We need one small gear that serves three places in a toy's drive, 600,000 a year in all.

On the motor shaft it drives a 36-tooth spur gear at 11.6 mm centres, with a reduction of 3.6. On the next two shafts it drives crown gears of 30 and 18 teeth. All the mating gears are acetal, module 0.5, with 20° pressure angle; the spur gear's teeth are 2.4 mm wide.

Each shaft is 2 mm steel, knurled where the gear sits, and the gear must not slip on it. Torque at motor stall is 2 mN m in the first place, 7 in the second and 22 in the third. The motor turns at 5,200 rpm. The tightest place leaves 5.2 mm of length along the shaft. Light grease, indoor temperatures.

A 3.6 reduction from 36 teeth gives 10 teeth, so the pitch diameter is 5 mm. The worst tooth force is 22/2.5, about 9 N, on the third shaft.

PA6 is chosen because the mates are acetal, and unlike plastics wear less against each other. Injection moulding forms teeth and bore together, and one part for three places needs only one mould.

The gear is 4.5 mm long. That overlaps the 2.4 mm spur gear with room for error along the shaft, stays inside the 5.2 mm limit, and gives the press fit length. The bore is 1.98 mm for a 2 mm shaft, with a 2.5 mm mouth at one end to start it straight. About 0.9 mm of plastic remains between the bore and the tooth roots.

The teeth are thinned by 0.08 mm for backlash.

The part in FreeCAD (millimetres):

```python
"""Pinion."""

import math
import FreeCAD as App
import Part
from FreeCAD import Vector

DRAFT = 0.8
GRIP = 0.01
SHAFT_D = 2
FINE = 0.5
PINION = 10
PINION_L = 4.5


def gripping(d):
    """The hole into which a pin is pressed."""
    return d * (1 - GRIP)


def lean(height, draft=DRAFT):
    return abs(height) * math.tan(math.radians(draft))


def post(at, d, z0, z1, draft=DRAFT):
    """A round post, or the pin that cores a hole: d across at z0, narrowing by the draft toward z1."""
    base, way = Vector(at[0], at[1], z0), Vector(0, 0, z1 - z0)
    if draft:
        return Part.makeCone(d / 2, d / 2 - lean(z1 - z0, draft), abs(z1 - z0), base, way)
    return Part.makeCylinder(d / 2, abs(z1 - z0), base, way)


def bore(at, d, z0, z1):
    return post(at, d, z0, z1, 0)


def lead_in(d, z, way, at=(0, 0)):
    """The chamfer at a hole's mouth."""
    return post(at, d + 0.6, z, z + way * 0.4, 40)


def polar(r, angle, about=(0, 0)):
    return about[0] + r * math.cos(math.radians(angle)), about[1] + r * math.sin(math.radians(angle))


def toothed(module, teeth, z0, z1, backlash=0.08):
    """Involute teeth of 20 degrees, the first one on +x."""
    pitch = module * teeth / 2
    base, tip, root = pitch * math.cos(math.radians(20)), pitch + module, pitch - 1.25 * module
    roll = lambda r: math.sqrt(max(r * r / base**2 - 1, 0)) - math.acos(min(base / r, 1))
    half = lambda r: math.degrees((math.pi * module / 2 - backlash) / (2 * pitch) + roll(pitch) - roll(r))
    low, edges = max(base, root), []
    for k in range(teeth):
        at = lambda r, side, turn=k: Vector(*polar(r, 360 * turn / teeth + side * half(r)), z0)
        if low > root:
            edges.append(Part.makeLine(at(root, -1), at(low, -1)))
        edges += [
            Part.Arc(at(low, -1), at((low + tip) / 2, -1), at(tip, -1)).toShape(),
            Part.makeLine(at(tip, -1), at(tip, 1)),
            Part.Arc(at(tip, 1), at((low + tip) / 2, 1), at(low, 1)).toShape(),
        ]
        if low > root:
            edges.append(Part.makeLine(at(low, 1), at(root, 1)))
        edges.append(Part.makeLine(at(root, 1), at(root, -1, k + 1)))
    return Part.Face(Part.Wire(edges)).extrude(Vector(0, 0, z1 - z0))


pinion = toothed(FINE, PINION, 0, PINION_L)
pinion = pinion.cut(bore((0, 0), gripping(SHAFT_D), -1, 5))
pinion = pinion.cut(lead_in(SHAFT_D - 0.1, 0, 1))

result = pinion
Part.show(result)
```
